Holds an obstacle sensor on the right flank of a waiter robot's bell-shaped skirt, and aims it. One for each robot, 200 a year.

- The sensor sits 146 mm right of the middle, in an opening centred 541 mm above the floor.
- It must look straight ahead and 8 degrees down, to see under a tray.
- The painted ABS skirt is 4 mm thick. There it faces about 50 degrees outward and is curved both ways. A 28.4 mm round opening runs through it, straight front to back.
- The sensor has a 24 mm face and an 18 mm body, 22 mm long, in a rubber sleeve that grips a 21 mm hole. Its lead leaves at the back.
- The skirt must not stand in front of the face.
- Splashes and wiping; no load but a knock.

A flank turned 50 degrees away cannot aim a sensor ahead, so a short barrel stands out of it. The flange has to match a surface curved both ways, and at 200 a year a mould for that does not pay. Sintered PA12 needs no tool and can be painted with the skirt.

The barrel is 28 mm across and runs straight ahead through the 28.4 mm opening. On the side toward the middle, the curved skin lies about 13 mm farther forward than at the axis. The mouth therefore stands 17 mm out.

The mouth is cut 8 degrees off square, and the bore follows it in three steps: 21 mm for the sleeve, 12 mm deep, 18.5 mm for the body, down to 23 mm deep, then 14 mm right through for the lead.

The steps keep the barrel's top thick enough to sinter soundly and to take a knock. The bore climbs 3.1 mm over its first 22 mm, so 21 mm all the way down the body would leave 14 - 3.1 - 10.4 = 0.5 mm, where PA12 wants 1 mm, and 18 mm from there would leave less than 1 mm too, just before the flange. The sleeve grips only 10 mm, so its bore can stop 12 mm deep. The top is thinnest where the body's bore ends, with 14 - 3.2 - 9.2 = 1.6 mm.

Behind the skirt a 58 mm flange, 3 mm thick, follows the inside with 0.1 mm left for glue. A knock from the front pulls on this bond, so the flange is broad.

The part in CadQuery (millimetres):

```python
"""Right sonar seat."""

import math
import cadquery as cq

BOND = 0.1  # glue line
DRAFT = 2.6  # of the forming tools, degrees
SKIRT = [(12, 233, 248, 186, 2.9), (160, 226, 241, 179, 2.9), (275, 216, 227, 174, 3), (400, 202, 203, 164, 3), (540, 181, 169, 147, 3),
         (685, 153, 126, 121, 2.8), (760, 134, 107, 105, 2.6), (815, 118, 93, 93, 2.5), (848, 105, 83, 83, 2.4), (866, 97, 77, 77, 2.4)]
SKIRT_WALL = 4
TRIM_T = 3
HIGH_SONAR = (146, 541)
SONAR_HOLE = 21
SONAR_BODY = 18
SONAR_L = 22
SONAR_SEAT_D = 28
SONAR_SEAT_L = 17
SONAR_FLANGE = 58
SONAR_DIP = 8
SONAR_BORES = [(SONAR_HOLE, 12), (SONAR_BODY + 0.5, SONAR_L + 1), (14, 3 * SONAR_L)]  # for sleeve, body and lead: diameter, and depth from the mouth


def sin(degrees):
    return math.sin(math.radians(degrees))


def cos(degrees):
    return math.cos(math.radians(degrees))


def tan(degrees):
    return math.tan(math.radians(degrees))


def arch(z, half, depth, n, draft, count=8):
    """Points at even steps on half a rounded outline, from +x over +y to -x; its flanks lean in by the draft."""
    rises = [sin(k * 0.25) ** (2 / n) for k in range(361)]
    fine = [cq.Vector((half - tan(draft) * depth * r) * (1 - r ** n) ** (1 / n), depth * r, z) for r in rises]
    run = [0]
    for a, b in zip(fine, fine[1:]):
        run.append(run[-1] + (b - a).Length)
    quarter = []
    for k in range(count):
        s = run[-1] * k / count
        i = max(j for j, length in enumerate(run) if length <= s)
        quarter.append(fine[i] + (fine[i + 1] - fine[i]) * ((s - run[i]) / (run[i + 1] - run[i])))
    return [*quarter, cq.Vector(0, depth, z), *(cq.Vector(-p.x, p.y, z) for p in quarter[::-1])]


def even(rows, count):
    """Rows at even steps, on curves that pass through the given ones and never overshoot them."""
    steps = [math.hypot(b[0] - a[0], max(abs(v - u) for u, v in zip(a[1:4], b[1:4]))) for a, b in zip(rows, rows[1:])]
    rates = [[(v - u) / h for u, v in zip(a, b)] for a, b, h in zip(rows, rows[1:], steps)]
    slopes = [rates[0], *([2 * p * q / (p + q) if p * q > 0 else 0 for p, q in zip(a, b)] for a, b in zip(rates, rates[1:])), rates[-1]]
    out = []
    for i in range(count):
        s, k = i * sum(steps) / (count - 1), 0
        while k < len(steps) - 1 and s > steps[k]:
            s, k = s - steps[k], k + 1
        t, h = s / steps[k], steps[k]
        out.append([(1 + 2 * t) * (1 - t) ** 2 * a + t * (1 - t) ** 2 * h * p + t * t * (3 - 2 * t) * b + t * t * (t - 1) * h * q
                    for a, b, p, q in zip(rows[k], rows[k + 1], slopes[k], slopes[k + 1])])
    return out


def inset(grid, wall):
    """A net of points moved inward by the wall, square to its surface."""
    out = []
    for i, row in enumerate(grid):
        below, above = grid[max(i - 1, 0)], grid[min(i + 1, len(grid) - 1)]
        ends = [row[0], *row, row[-1]]
        out.append([p - (ends[j + 2] - ends[j]).cross(above[j] - below[j]).normalized() * wall for j, p in enumerate(row)])
    return out


def levelled(row):
    z = sum(p.z for p in row) / len(row)
    return [cq.Vector(p.x, p.y, z) for p in row]


def skirt_body(wall=0):
    """The front half of the skirt; with a wall, the room inside it, which reaches 1 past the parting."""
    grid = [[cq.Vector(-p.x, -p.y, p.z) for p in arch(z, half, front, n, DRAFT)] for z, half, front, _, n in even(SKIRT, 14)]
    if wall:
        grid = inset(grid, wall)
        grid = [levelled(grid[0]), *grid[1:-1], levelled(grid[-1])]
        grid = [[cq.Vector(row[0].x, 1, row[0].z), *row[1:-1], cq.Vector(row[-1].x, 1, row[-1].z)] for row in grid]
    return cq.Solid.makeLoft([
        cq.Wire.assembleEdges([
            cq.Edge.makeSpline(row, parameters=list(range(len(row)))),
            cq.Edge.makeLine(row[-1], row[0]),
        ])
        for row in grid
    ])


def spot(body, x, z):
    """Where a line of sight to the front leaves a body: a plane with z along the outward normal and x level."""
    sight = cq.Edge.makeLine(cq.Vector(x, 0, z), cq.Vector(x, -300, z)).intersect(body)
    hit = min(sight.Vertices(), key=lambda v: v.Center().y)
    point = hit.Center()
    normal = min(body.Faces(), key=lambda f: f.distance(hit)).normalAt(point)
    return cq.Plane(origin=point, xDir=cq.Vector(0, 0, 1).cross(normal), normal=normal)


# The mouth of a seat
point = spot(skirt_body(), *HIGH_SONAR).origin
mouth = cq.Plane(
    origin=(point.x, point.y - SONAR_SEAT_L, point.z),
    xDir=(1, 0, 0),
    normal=(0, -cos(SONAR_DIP), -sin(SONAR_DIP)),
)

wall = spot(skirt_body(SKIRT_WALL), *HIGH_SONAR)
flange = (
    cq.Workplane(wall)
    .workplane(offset=-SONAR_L)
    .circle(SONAR_FLANGE / 2)
    .extrude(2 * SONAR_L)
    .intersect(cq.Workplane(obj=skirt_body(SKIRT_WALL + BOND)))
)
barrel = (
    cq.Workplane("XZ", origin=(HIGH_SONAR[0], 0, HIGH_SONAR[1]))
    .circle(SONAR_SEAT_D / 2)
    .extrude(300)
)
seat = (
    flange.union(barrel)
    .cut(cq.Workplane(obj=skirt_body(SKIRT_WALL + BOND + TRIM_T)))
    .cut(cq.Workplane(mouth).rect(200, 200).extrude(300))
)
for diameter, depth in SONAR_BORES:  # narrower toward the back, where the bore nears the barrel's top
    seat = seat.cut(cq.Workplane(mouth).circle(diameter / 2).extrude(-depth))

result = seat.mirror("YZ")
```
